Design the insulation under a liquid-cooled plate in a reagent drawer. Water must not condense and drip on the leads below.

Datum: the centre of the plate's underside.
- Plate: 120 x 150 mm, at 12 °C.
- Around it lies other foam, flush with the underside, with a gap of 0.5 mm. At the rear 58 mm of this foam is left open for hoses, and at each corner a 12 mm wide slot for a post.
- Four posts, 8 mm across, pass at 70 mm to the sides and 84 mm to front and rear.
- A moving cable chain passes 20 mm below.
- Room air: up to 32 °C and 60 % humidity, with a dew point of 23 °C.
- No load but its own weight; 300 a year.

Closed-cell foam insulates and keeps damp air from the metal; open cells would soak. It is cut from sheet on a steel-rule die and bonded to the plate.

The dew point sets the thickness. I take 0.036 W/m K for the foam and 8 W/m² K for still air. With 10 mm the lower face stays near 26 °C, above the dew point. With 5 mm it would fall to about 22.5 °C and sweat. Ten millimetres also leaves 10 mm above the cable chain.

The pad measures 140 x 170 mm, 10 mm beyond the plate on every side. The plate's edge needs as much foam toward the side as below: 5 mm would sweat there too. The pad covers the gap and laps the surrounding foam by 9.5 mm, except at the hose opening and the post slots. There the pad alone would leave 58 mm of the plate's rear edge and its four corners open to the room air, 11 °C below its dew point, so water would form and could drip on the leads. Five pieces of closed-cell foam 12 mm thick therefore go in before the pad, bonded flush with the plate's underside and 0.5 mm clear of its edge. One of 58 x 41.5 mm fills the opening. It is slit along the two hoses and beside a thermistor's lead, and closes round them; the ways for the 6 mm hoses are 5.5 mm wide, so the foam grips them and keeps the air out. The die can't cut these curved ways, nor the blind pocket for the thermistor's end: they are ground out by hand, the ways from their opened slits. Four fill the slots, each with an 8.2 mm hole for its post, which leaves 9 mm of foam between hole and plate. The program draws pad and pieces in place, bonded as one. Corners of 16 mm radius keep the pad about 2 mm from the posts, so one plain outline needs no cut-outs. They still reach 7.5 mm beyond the plate's corners, where the same sum gives 24.5 °C.

The model, in FreeCAD:

```python
"""Plate foam. Under the cold plate; it laps the foam round it.

The origin is the centre of the plate's top, 12 mm above the brief's datum.
Five pieces of foam beside the plate fill the hose opening and the post slots; they are drawn bonded to the pad.
"""

import math

import FreeCAD as App
import Part
from FreeCAD import Vector

COLD_PLATE = (120, 150, 12)
PLATE_FOAM_T = 10
PLATE_GAP, SLIT = 0.5, 0.2
POST_AT, POST_WAY, POST_HOLE = (70, 84), 12, 8.2
HOSE_NOTCH_X, FOAM_REAR = (-22.5, 35.5), 117
HOSE_WAY, HOSE_BEND_Y = 5.5, 84  # the foam grips the 6 mm hoses
HOSES = [(4, (-15.5, 108, -20)), (-4, (-23.7, 108, -19.8))]  # x at the plate, and the end of the bend, below the foam
PROBE_AT, PROBE_END, LEAD_D = (29.5, 92), (4, 4), 2  # the thermistor's end stands 4 deep in the foam


def about(width, middle=0):
    return middle - width / 2, middle + width / 2


def size(span):
    return abs(span[1] - span[0])


def block(xs, ys, zs):
    """A box between limits."""
    return Part.makeBox(size(xs), size(ys), size(zs), Vector(min(xs), min(ys), min(zs)))


def slot(middle, end, width):
    """A slot's face, from its middle and the centre of one end."""
    other = middle * 2 - end
    along = (end - middle).normalize() * (width / 2)
    side = Vector(-along.y, along.x, 0)
    return Part.Face(Part.Wire([
        Part.LineSegment(other - side, end - side).toShape(),
        Part.Arc(end - side, end + along, end + side).toShape(),
        Part.LineSegment(end + side, other + side).toShape(),
        Part.Arc(other + side, other - along, other - side).toShape(),
    ]))


wide, deep, thick = COLD_PLATE

# As far beyond the plate as it is thick; the corners clear the posts
pad = block(about(wide + 2 * PLATE_FOAM_T), about(deep + 2 * PLATE_FOAM_T), (-thick - PLATE_FOAM_T, -thick))
pad = pad.makeFillet(16, [e for e in pad.Edges if e.BoundBox.ZLength > PLATE_FOAM_T / 2])

# Four pieces fill the post slots
plate = block(about(wide + 2 * PLATE_GAP), about(deep + 2 * PLATE_GAP), (-thick, 0))
pieces = []
for s in (-1, 1):
    for t in (-1, 1):
        post = Vector(s * POST_AT[0], t * POST_AT[1], -thick)
        piece = slot(Vector(s * wide / 2, t * deep / 2, -thick), post, POST_WAY).extrude(Vector(0, 0, thick))
        pieces.append(piece.cut(plate).cut(Part.makeCylinder(POST_HOLE / 2, thick, post)))

# One fills the hose opening; a slit to its side lets in the thermistor's lead
pieces.append(block(HOSE_NOTCH_X, (deep / 2 + PLATE_GAP, FOAM_REAR), (-thick, 0)))
part = pad.multiFuse(pieces)
part = part.cut(Part.makeCylinder(LEAD_D / 2, thick, Vector(*PROBE_AT, -thick)))
part = part.cut(Part.makeCylinder(PROBE_END[0] / 2, PROBE_END[1], Vector(*PROBE_AT, -PROBE_END[1])))
part = part.cut(block((PROBE_AT[0], HOSE_NOTCH_X[1]), about(SLIT, PROBE_AT[1]), (-thick, 0)))

# Each hose leaves the plate's edge at half its thickness and turns down; a slit from the front edge lets it in
ahead = Vector(0, 1, 0)
for x, low in HOSES:
    start, turn = Vector(x, deep / 2, -thick / 2), Vector(x, HOSE_BEND_Y, -thick / 2)

    # The bend is an arc that leaves the straight run smoothly and ends at low
    chord = Vector(*low) - turn
    across = Vector(chord.x, 0, chord.z)
    angle = math.degrees(2 * math.atan2(across.Length, chord.y))
    radius = chord.Length ** 2 / (2 * across.Length)
    across.normalize()
    centre, axis = turn + across * radius, ahead.cross(across)

    straight = Part.makeCylinder(HOSE_WAY / 2, HOSE_BEND_Y - deep / 2, start, ahead)
    profile = Part.Face(Part.Wire(Part.makeCircle(HOSE_WAY / 2, turn, ahead)))
    part = part.cut(straight.fuse(profile.revolve(centre, axis, angle)))

    bend = [centre + App.Rotation(axis, angle * k / 8).multVec(turn - centre) for k in range(6)]
    line, half = [start, *bend], SLIT / 2
    points = [Vector(p.x + half, p.y + half, -thick) for p in line]
    points += [Vector(p.x - half, p.y - half, -thick) for p in line[::-1]]
    part = part.cut(Part.Face(Part.makePolygon(points + points[:1])).extrude(Vector(0, 0, thick)))

result = part.removeSplitter()
Part.show(result)
```
